A servo motor drives the swivel of a heavy robot through this small gear on its shaft. Distances are from the motor's flange face, along the shaft.

Requirements:
- Shaft Ø35, shoulder at 8 mm, tip at 79 mm, with a 10 × 8 × 56 key that needs 3.3 mm of depth in the hub and an M12 thread in the end.
- An end washer with a 3.5 mm spigot enters the bore and must press on this piece, not on the shaft.
- Mating gear: 88 teeth, module 3, 20°, from 54 to 82 mm, on fixed centres of 165 mm; ratio 4:1.
- Motor and pinion go in together through a Ø108 hole.
- 95 N·m peak, up to 3,000 rpm, reversing, in grease.
- The works has no machine for grinding teeth.
- 300 a year.

The ratio and centres give 22 teeth, Ø72 over the tips, which passes the Ø108 hole easily. These teeth work four times as often as the gear's, so I use 16MnCr5, case-hardened. The peak tooth force is 95 / 0.033 = 2.9 kN.

The teeth run from 51 to 83 mm and overlap the gear at both ends, so small errors in height don't shorten the contact. They are thinned by 0.13 mm for distortion, since they aren't ground.

A plain hub reaches back to the shaft's shoulder. At Ø56.5 it lies 1 mm below the tooth roots, so the hob runs out freely. About 7.5 mm of steel remains over the keyway there.

The far end stands 4 mm beyond the shaft's tip. The washer's 3.5 mm spigot therefore never touches the shaft, and the screw clamps the pinion against the shoulder. The bore is ground after hardening.

The part in build123d (millimetres):

```python
"""Swivel pinion."""

import math
from functools import cache
from typing import NamedTuple
from build123d import *

X, Y, Z = Vector(1, 0, 0), Vector(0, 1, 0), Vector(0, 0, 1)
PITCH = {3: 0.5, 4: 0.7, 5: 0.8, 6: 1, 8: 1.25, 10: 1.5, 12: 1.75, 16: 2}
TAP_DRILL = {3: 2.5, 4: 3.3, 5: 4.2, 6: 5, 8: 6.8, 10: 8.5, 12: 10.2, 16: 14}
CLEARANCE = {3: 3.4, 4: 4.5, 5: 5.5, 6: 6.6, 8: 9, 10: 11, 12: 13.5, 16: 17.5}
HEAD = {3: 5.5, 4: 7, 5: 8.5, 6: 10, 8: 13, 10: 16, 12: 18, 16: 24}  # ISO 4762
HEX_KEY = {3: 2.5, 4: 3, 5: 4, 6: 5, 8: 6, 10: 8, 12: 10, 16: 14}
COUNTERBORE = {5: 10, 6: 11, 8: 15, 10: 18, 12: 20, 16: 26}
SUNK_HEAD, SUNK_KEY = 2.24, {5: 3, 8: 5}  # ISO 10642; the head in diameters
REBATE = (2.7, 1.5)


def facing(at, up):
    """The plane through a point, with its normal along up."""
    up = Vector(up)
    return Plane(origin=at, x_dir=Y if abs(up.X) > 0.5 else X - up * up.X, z_dir=up)


def evenly(count, first=0):
    return tuple(first + 360 * k / count for k in range(count))


def polar(r, angle):
    return r * math.cos(math.radians(angle)), r * math.sin(math.radians(angle))


def spots(on, points):
    return tuple(on.from_local_coords((u, v, 0)) for u, v in points)


def ring(on, circle, angles):
    return spots(on, [polar(circle / 2, a) for a in angles])


class Holes(NamedTuple):
    """Like holes, drilled from their points along way; thread is the tapped length."""
    points: tuple
    way: Vector
    d: float
    depth: float
    size: int = 0
    thread: float = 0
    reamed: bool = False
    countersink: float = 0


def tapped(points, way, size, thread):
    return Holes(tuple(map(Vector, points)), way, TAP_DRILL[size], thread + 3 * PITCH[size], size, thread)


class Seat(NamedTuple):
    """A machined step: all above the plane, up to height, between the two outlines (diameters or circles)."""
    name: str
    on: Plane
    outer: float | tuple
    height: float
    inner: float | tuple = 0
    fit: str = ""  # "bore" and "spigot" are finished and get a lead-in; "behind" is cut from the other side


def rebate(face, bore):
    """The seat of an O-ring at the mouth of a bore."""
    return Seat("rebate for the O-ring", face.offset(-REBATE[1]), bore + 2 * REBATE[0], REBATE[1])


class Screws(NamedTuple):
    """A set of socket screws: their heads bear at the points, and they clamp grip. All go in with thread locker."""
    size: int
    length: float
    grip: float
    points: tuple
    way: Vector
    sunk: bool = False

    def moved(self, place):
        turn = Location((0, 0, 0), place.orientation)
        return self._replace(points=tuple((place * Pos(p)).position for p in self.points), way=(turn * Pos(self.way)).position)

    def through(self, above=0):
        return Holes(tuple(p - self.way * above for p in self.points), self.way, CLEARANCE[self.size], above + self.grip + 1, countersink=self.sunk * SUNK_HEAD * self.size)

    def tapped(self, beyond=0):
        thread = math.ceil(self.length - self.grip + 1.5 * PITCH[self.size]) + beyond
        return tapped([p + self.way * self.grip for p in self.points], self.way, self.size, thread)

    def counterbores(self, depth):
        return [Seat(f"counterbore for M{self.size}", facing(p, -self.way), COUNTERBORE[self.size], depth) for p in self.points]

    def copies(self, link=Location()):
        return [link * facing(p, -self.way).location * make_screw(self.size, self.length, self.sunk) for p in self.points]


class Motor(NamedTuple):
    """The flange's face is z = 0 and the shaft points to +z."""
    square: float
    across: float  # over the flange's corners
    flange: float
    pilot: float
    circle: float
    screw: int
    screw_length: float
    shaft: float
    shaft_length: float
    collar: float  # the shaft's shoulder stands this far out
    key: tuple  # width, height, length, depth in the shaft, depth in the hub
    end_tap: int
    flat: float  # half the width of a side, between the corner flutes
    ribs: int
    seam: float  # between stator frame and brake housing
    length: float
    cap: tuple  # over the encoder: diameter, length
    plug: tuple  # diameter, height of the elbow, length of the barrel
    sockets: tuple  # for power and encoder: where each stands, its axis, and the way its cable leaves
    rotor: float
    bearing: tuple
    rated: float  # N m
    peak: float
    kg: float

    def screws(self):
        return Screws(self.screw, self.screw_length, self.flange, ring(Plane.XY.offset(-self.flange), self.circle, evenly(4, 45)), Z)

    def pilot_seat(self, place):
        return Seat("motor pilot", facing((place * Pos(0, 0, PILOT_DEPTH)).position, way_of(place, -Z)), self.pilot, PILOT_DEPTH, fit="bore")

    def seal_seat(self, place):
        return rebate(facing(place.position, way_of(place, -Z)), self.pilot)


def way_of(place, way):
    return (place * Pos(way)).position - place.position


PILOT_DEPTH = 5
LARGE = Motor(180, 232, 18, 114.3, 200, 12, 35, 35, 79, 8, (10, 8, 56, 5, 3.3), 12, 56, 14, 262, 350, (92, 52), (26, 32, 84),
              (((91, 0, -276), (1, 0, 0), (0, -1, 0.9)), ((62, 0, -375), (1, 0, 0), (0, -1, 0))), 96, (40, 80, 18), 35, 95, 30)
MEDIUM = Motor(130, 165, 12, 110, 145, 8, 25, 22, 40, 6, (6, 6, 20, 3.5, 2.8), 6, 40, 0, 130, 180, (76, 32), (24, 18, 48),
               (((66, 0, -150), (1, 0, 0), (0, 0, -1)), ((12, 0, -212), (0, 0, -1), (1, 1, 0))), 64, (25, 52, 15), 11.5, 28.7, 11)


class Gear(NamedTuple):
    module: float
    teeth: int
    low: float
    high: float

    @property
    def tip(self):
        return self.module * (self.teeth / 2 + 1)


BACKLASH = 0.13  # off each gear's teeth, so 0.26 in a mesh: room for the quench and for fixed centres
SWIVEL_GEAR, SWIVEL_PINION = Gear(3, 88, 181, 209), Gear(3, 22, 180, 212)
SWIVEL_CENTRES, SWIVEL_BEARING_ANGLE = SWIVEL_GEAR.module * (SWIVEL_GEAR.teeth + SWIVEL_PINION.teeth) / 2, 135
SWIVEL_MOTOR = Rot(0, 0, SWIVEL_BEARING_ANGLE) * Pos(SWIVEL_CENTRES, 0, 263) * Rot(180, 0, 0)  # its plugs face outward
FOREARM_END = 1072
ROLL_GEAR, ROLL_PINION = Gear(2, 78, 1097, 1115), Gear(2, 30, 1096, 1116)
ROLL_CENTRES = ROLL_GEAR.module * (ROLL_GEAR.teeth + ROLL_PINION.teeth) / 2
ROLL_MOTOR = Pos(0, ROLL_CENTRES, FOREARM_END) * Rot(0, 0, -90)


def polygon(points):
    """A sketch through points (u, v), rounded where a third number gives a radius."""
    with BuildSketch() as sketch:
        Polygon(*[p[:2] for p in points], align=None)
        for u, v, r in (p for p in points if len(p) > 2):
            fillet(sketch.vertices().sort_by_distance((u, v, 0))[0], r)
    return sketch.sketch


def spin(profile, on=Plane.XY, mode=Mode.ADD):
    """Revolves a half section (r, height) about the plane's normal."""
    revolve(on.location * Plane.XZ.location * polygon(profile), Axis(on.origin, on.z_dir), mode=mode)


def cut_teeth(gear):
    """Involute spur teeth of 20 degrees, with a gap on +x. The flanks stay as hobbed and hardened, not ground"""
    m, pitch = gear.module, gear.module * gear.teeth / 2
    base, root = pitch * math.cos(math.radians(20)), pitch - 1.25 * m
    involute = lambda r: math.sqrt(max(r * r / base / base - 1, 0)) - math.acos(min(base / r, 1))
    half_gap = lambda r: 90 / gear.teeth + math.degrees(BACKLASH / 2 / pitch + involute(r) - involute(pitch))
    foot = max(root + 0.5 * m, base)
    flank = [(root, 0.07 * m), polar(root + 0.14 * m, 0.72 * half_gap(foot)), *[polar(r, half_gap(r)) for r in (foot, (foot + pitch) / 2, pitch, pitch + m / 2, gear.tip + 0.1 * m)]]
    other = [(u, -v) for u, v in flank]
    with BuildPart(mode=Mode.PRIVATE) as gap:
        with BuildSketch(Plane.XY.offset(gear.low)):
            with BuildLine():
                Spline(*flank)
                Spline(*other)
                Line(flank[0], other[0])
                Line(flank[-1], other[-1])
            make_face()
        extrude(amount=gear.high - gear.low, dir=Z)
    add([Rot(0, 0, a) * gap.part for a in evenly(gear.teeth)], mode=Mode.SUBTRACT)


def cut_keyway(motor, low, high):
    width, _, _, _, depth = motor.key
    with Locations((0, 0, low)):
        Box(motor.shaft / 2 + depth, width, high - low, align=(Align.MIN, Align.CENTER, Align.MIN), mode=Mode.SUBTRACT)


def on_shaft(gear, motor, place):
    """The gear with its faces measured along the motor's shaft."""
    low, high = sorted(abs(z - place.position.Z) for z in (gear.low, gear.high))
    return gear._replace(low=low, high=high)


def pinion_profile(gear, motor):
    bore, hub = motor.shaft / 2, motor.shaft / 2 + motor.key[0] + 1
    hub = min(hub, gear.tip - 2.25 * gear.module - 1)
    return [(bore, motor.collar + 0.5), (bore + 0.5, motor.collar), (hub, motor.collar), (hub, gear.low), (gear.tip, gear.low), (gear.tip, gear.high), (bore, gear.high)]


PINIONS = {"swivel": (on_shaft(SWIVEL_PINION, LARGE, SWIVEL_MOTOR), LARGE), "roll": (on_shaft(ROLL_PINION, MEDIUM, ROLL_MOTOR), MEDIUM)}


def pinion(gear, motor):
    with BuildPart() as part:
        spin(pinion_profile(gear, motor))
        cut_teeth(gear)
        cut_keyway(motor, motor.collar, gear.high)
    return part.part


@cache
def make_screw(size, length, sunk):
    """ISO 4762, or ISO 10642 if it is sunk."""
    r, rim, tip = size / 2, (SUNK_HEAD * size if sunk else HEAD[size]) / 2, min(0.6, 0.12 * size)
    head = [(r, r - rim), (rim, 0), (0, 0)] if sunk else [(r, 0), (rim, 0), (rim, 0.9 * size), (rim - 0.09 * size, size), (0, size)]
    with BuildPart() as part:
        spin([(0, -length), (r - tip, -length), (r, tip - length), *head])
        with BuildSketch(Plane.XY.offset(head[-1][1])):
            RegularPolygon((SUNK_KEY if sunk else HEX_KEY)[size] / 2, 6, major_radius=False)
        extrude(amount=-(0.38 if sunk else 0.55) * size, mode=Mode.SUBTRACT)
    return part.part


result = pinion(*PINIONS['swivel'])
```
